The ball of the thumb on a prosthetic hand has an opening through which the wires from the wrist are reached. Design its cover. Axes: x out of the hand's back, y towards the thumb, z towards the fingers.

- Opening corners (y, z): (9.2, 34.4), (−27.2, 30.6), (−26.2, 23.2), (−15.7, 23.2), (−14.2, 5.8), (−21.7, 5.8), the fourth and fifth rounded to 1.8 mm; below, its sides run on towards (−20.7, −8) and (9.2, −8) and end at the wrist disc. The disc's flat face has its centre at the origin and drops 8° towards the palm.
- The palm's surface must run on flush. It is an arc at each height: from x −23.5 at y 0 to −6 at y ±20.3 for z −6, from −25.5 to −6.5 at y ±26.8 for z 6, from −24 to −7 at y ±31.8 for z 18, from −19.5 to −7 at y ±35.5 for z 30, and from −17 to −7 at y −38 and −6 at y 38 for z 42.
- M2 inserts face outwards at (−15, 0, 29.5), (−11, −20.5, 27) and (−12.5, −16.5, 2).
- A gear sector of 15.1 mm radius turns about x −21.5, y 24, between z 4 and 7.
- Held objects press on it; no screw may stand out. 60 a year.

The surface is double-curved and only 60 are needed a year, so I sinter the cover in black PA12 and tumble it smooth. No mould is needed, and the curve costs nothing extra.

The wall is 2.6 mm thick and follows the palm's surface. The outline stays 0.2 mm inside the opening all round, and the same gap is kept to the wrist disc.

At each insert the wall grows inwards into a 6.8 mm pillar that ends on the insert's face. The screw head sits in a 4.6 mm well with 1.5 mm of nylon under it. That puts every head at least half a millimetre below the surface, out of the way of whatever the hand holds. An M2 × 6 screw then reaches 4.5 mm past the insert's face.

The gear sector would just touch the edge next to the thumb, so a round relief of 15.6 mm radius is cut there. There is also a 1.5 mm hole through the wall.

CAD program (FreeCAD, mm):

```python
"""Thenar cover."""

import FreeCAD as App
import Part
from FreeCAD import Vector
from math import sin, sqrt, tan

X = Vector(1, 0, 0)
Z = Vector(0, 0, 1)
PALM_LEAN, PALM_HALF, PALM_FLANK_R, PALM_WIDEST_Z, PALM_WALL, SEAM = 8, 39.5, 130, 62, 2.6, 0.2
PALM_ROWS = [(-6, -23.5, -6, -6), (6, -25.5, -6.5, -6.5), (18, -24, -7, -7), (30, -19.5, -7, -7),  # z, crown, both edges
             (42, -17, -7, -6), (54, -14.5, -7, -5), (66, -12, -7, -4.5), (78, -10, -7, -4.5)]
PLATE_X = 4.5
THENAR_HOLE = (-12, 9.5)
THENAR_EDGE = [(-20.5, -8), (9, -8), (9, 34.2), (-27, 30.4), (-26, 23.4), (-15.5, 23.4, 2), (-14, 5.6, 2), (-21.5, 5.6)]
THENAR_SCREWS = [(-16.5, 0, 29.5), (-12.5, -20.5, 27), (-14, -16.5, 2)]  # under the head
MODULE = 0.6
SWING_AT = (-21.5, 24)
BRACKET_Z = 7
SWING_TEETH = 49
SWING_SECTOR_T = 3.04


def palm_half(z):
    return PALM_HALF - PALM_FLANK_R + sqrt(PALM_FLANK_R**2 - max(PALM_WIDEST_Z - z, 0) ** 2)


FOOT = App.Placement(Vector(), App.Rotation(Vector(0, 1, 0), -PALM_LEAN))  # the level face of the disc, seen from the palm


def outline(corners, x):
    """A closed face at x through (y, z) or (y, z, corner radius)."""
    runs = []
    for before, corner, after in zip(corners[-1:] + corners[:-1], corners, corners[1:] + corners[:1]):
        at = Vector(x, *corner[:2])
        if len(corner) == 2:
            runs.append([at])
            continue
        a, b = ((Vector(x, *p[:2]) - at).normalize() for p in (before, after))
        half, r = a.getAngle(b) / 2, corner[2]
        runs.append([at + a * (r / tan(half)), at + (a + b).normalize() * (r / sin(half) - r), at + b * (r / tan(half))])
    edges = []
    for run, following in zip(runs, runs[1:] + runs[:1]):
        if len(run) == 3:
            edges.append(Part.Arc(*run).toShape())
        edges.append(Part.LineSegment(run[-1], following[0]).toShape())
    return Part.Face(Part.Wire(edges))


def along_x(corners, x0, x1):
    """Extrudes an outline drawn in (y, z)."""
    return outline(corners, x0).extrude(X * (x1 - x0))


def boss(at, way, d, length):
    return Part.makeCylinder(d / 2, length, Vector(*at), way)


def palm_skin(inset=0):
    """The palm's side of the hand: upright edges and a crowned face that swells into the ball of the thumb."""
    sections = []
    for z, crown, near, far in PALM_ROWS:
        half, rear = palm_half(z) - 0.7 * inset, PLATE_X + inset
        start, end = Vector(near + inset, -half, z), Vector(far + inset, half, z)
        face = Part.Arc(start, Vector(crown + inset, 0, z), end).toShape()
        sides = Part.makePolygon([end, Vector(rear, half, z), Vector(rear, -half, z), start])
        sections.append(Part.Wire([face] + sides.Edges))
    return Part.makeLoft(sections, True, False, False, 8)


def below_disc(gap=0):
    block = Part.makeBox(120, 120, 30 + gap, Vector(-60, -60, -30))
    return block.transformed(FOOT.toMatrix())


def swing_sector_room():
    return boss((*SWING_AT, BRACKET_Z + 0.4), -Z, MODULE * (SWING_TEETH + 2) + 0.6, SWING_SECTOR_T + 0.6)


room = palm_skin(PALM_WALL)
for x, y, z in THENAR_SCREWS:
    room = room.cut(boss((x + 1.5, y, z), -X, 6.8, 15))

cover = palm_skin().common(along_x(THENAR_EDGE, -40, -8.2))
cover = cover.cut(room)
cover = cover.cut(below_disc(SEAM))
cover = cover.cut(swing_sector_room())
for at in THENAR_SCREWS:
    cover = cover.cut(boss(at, X, 2.3, 5))
    cover = cover.cut(boss(at, -X, 4.6, 15))
cover = cover.cut(boss((0, *THENAR_HOLE), -X, 1.5, 30))

result = cover.removeSplitter()
Part.show(result)
```
